At each side of a robot's elbow a swinging hub needs a cover that keeps its outer bearing ring in place and its grease in; with two on a robot, that makes 400 a year. Taking the hub's end face as datum, the face is at least 186 mm across with a 125 mm bore, twelve M8 threads lie round the bore on a 158 mm circle, the bearing's 125 mm ring lies 8 mm below it, and a disc of 116 mm diameter, fixed to the shaft, stands up through the middle to 10 mm above it, with an O-ring 111 × 3 mm in its rim, 4 mm above the face. The disc is already in place when the cover goes on, the hub rocks around it all day, and wood dust settles on everything.

I make it a ring with a spigot, turned from C45 hollow bar so that little of the middle becomes chips. Spigot and bore are cut first, in one chucking, since the O-ring runs in one while the other centres it.

The spigot is 124.85 mm across and 8 mm long, so it reaches the bearing ring just as the flange lands on the hub. The bore is 116.6 mm. That leaves 0.3 mm around the disc and squeezes the O-ring, 117 mm over its outside, by 0.2 mm: light enough for a seal that rubs. Below the bore a cone opens to 120 mm, so the ring slides in without being cut when the cap is pushed over the disc.

The flange is 182 mm across, just inside the hub's edge, and 8 mm thick. Twelve 9 mm holes on a 158 mm circle take M8 screws.

The part in CadQuery (millimetres):

```python
"""Hub cap."""

import cadquery as cq

B32918 = (90, 125, 23, 18, 8, 28)
HUB_L, HUB_SHOULDER, HUB_SPACER, HUB_CAP_T = 64, 16, 4, 8
HUB_CAP_D = 182
HUB_CAP_SCREWS = (158, 12, 15)


def cap_profile(d, thick, spigot, reach, recess):
    """A cap on z = 0, whose spigot bears on an outer ring; recess: the corners of its hollow, from the axis out."""
    return [*recess, (spigot - 1, -reach), (spigot - 0.15, 0.5 - reach), (spigot - 0.15, 0), (d, 0), (d, thick - 1), (d - 2, thick), (0, thick)]


HUB_BACKS = (HUB_SHOULDER + B32918[3], HUB_SHOULDER + B32918[3] + HUB_SPACER)
HUB_REACH = HUB_L - HUB_BACKS[1] - B32918[3]
HUB_CAP = [*cap_profile(HUB_CAP_D, HUB_CAP_T, B32918[1], HUB_REACH, [(116.6, 1), (120, -2), (120, -HUB_REACH)])[:-1], (116.6, HUB_CAP_T)]

pcd, count, first = HUB_CAP_SCREWS

result = (
    cq.Workplane("XZ")
    .polyline([(d / 2, z) for d, z in HUB_CAP])
    .close()
    .revolve(360, (0, 0), (0, 1))
    .copyWorkplane(cq.Workplane("XY", origin=(0, 0, HUB_CAP_T)))
    .polarArray(pcd / 2, first, 360, count)
    .hole(9)
)
```
